Background: below a humanoid's elbow, a small drive rolls the hand about the arm's axis. This part joins that drive's output to the wrist and is the visible arm there.

Requirements, measured from the drive end:
1. The output is a round head, 43.96 mm across, that enters 12 mm. It has four radial M3 threads at 45° to the hand's main axes, 7 mm in.
2. The drive's housing beside it is 58 mm across; the outsides should meet flush.
3. The wrist's face is at 90.5 mm, with four M3 holes on a 26 mm circle, also at 45°, and an 11 mm cable hole. The screws' heads bear in this part and are tightened from the drive end.
4. The hand begins 18 mm further on and is 46 mm wide there.
5. Load: 124 N sideways, 83 mm beyond the wrist's face, and 9 N m of twist.
6. A 3 mm cable runs through the middle. People hold the arm here.
7. Make 20 a year.

Everything here is round about one axis, so the forearm is turned from 6061-T6 bar and its screw holes are drilled in a jig.

The outside runs level at 58 mm over the socket, then tapers to 45 mm to meet the hand. A 44 mm socket, 12 mm deep, takes the drive's head, with four countersunk M3 screws through its wall. Twist puts 9 / (0.022 × 4) = 102 N on each.

Behind the socket, one straight 39 mm bore runs to a 4 mm floor. It is wide enough for a key to reach the four wrist screws, whose heads sit on that floor round the 11 mm cable hole.

The tapered wall is thinnest just above the floor, 3.3 mm. There the side load gives 124 N × 87 mm = 10.8 N m on a 45.7 / 39 mm tube, under 3 MPa, so the cheaper alloy is ample. Tumbling softens the edges before anodising.

The part in OpenSCAD (millimetres):

```openscad
// Forearm. z = 0 lies on the elbow's axis; the drive end is at z = -124.5 and the wrist's face at z = -215.

$fn = 192;

FOREARM = 215;
LEAD_IN = 0.4;
CLEARANCE = 3.4;  // M3
DRIVE_OUTER = 50;
ARM_END = -50;
ARM_GAP = 0.5;
SOCKET = 12;
RADIAL_SCREW_M = 3;
ELBOW_FORK_L = 62;
FOREARM_D = [63, 58, 45];
ROLL_FACE = ARM_END - SOCKET - ELBOW_FORK_L;
WRIST_CIRCLE = 26;
WRIST_WALL = 4;
WRIST_BORE = 11;
CAVITY = 0.05;  // keeps a cutter off a face that it would only graze

top = ROLL_FACE - ARM_GAP;
wide = FOREARM_D[1];
slim = FOREARM_D[2];
socket = DRIVE_OUTER - 6;
cavity_d = slim - 6;

// A hole for an ISO 10642 screw, whose head lies flush with z = 0.
module countersink(m, grip) {
    head = 2.24 * m;
    rotate_extrude()
        polygon([
            [0, CAVITY],
            [head / 2 + CAVITY, CAVITY],
            [CLEARANCE / 2, (CLEARANCE - head) / 2],
            [CLEARANCE / 2, -grip],
            [0, -grip]
        ]);
}

// Screw holes in the socket by which a link sits on a coupling; the mouth is at z and looks up.
module link_socket(outer, z) {
    for (a = [45, 135, 225, 315])
        rotate([0, 0, a])
            translate([outer / 2, 0, z - (SOCKET / 2 + 1)])
                rotate([0, 90, 0])
                    countersink(RADIAL_SCREW_M, (outer - DRIVE_OUTER + 6) / 2 + 1);
}

// The turned shell; its square outer corners get a lead-in.
module shell() {
    rotate_extrude()
        polygon([
            [slim / 2, -FOREARM],
            [wide / 2, top - SOCKET],
            [wide / 2, top - LEAD_IN],
            [wide / 2 - LEAD_IN, top],
            [socket / 2 + LEAD_IN, top],
            [socket / 2, top - LEAD_IN],
            [socket / 2, top - SOCKET],
            [cavity_d / 2 + LEAD_IN, top - SOCKET],
            [cavity_d / 2, top - SOCKET - LEAD_IN],
            [cavity_d / 2, WRIST_WALL - FOREARM],
            [WRIST_BORE / 2, WRIST_WALL - FOREARM],
            [WRIST_BORE / 2, -FOREARM]
        ]);
}

difference() {
    shell();
    link_socket(wide, top);
    for (a = [45, 135, 225, 315])
        rotate([0, 0, a])
            translate([WRIST_CIRCLE / 2, 0, -FOREARM - CAVITY])
                cylinder(d = CLEARANCE, h = WRIST_WALL + 2 * CAVITY);
}
```
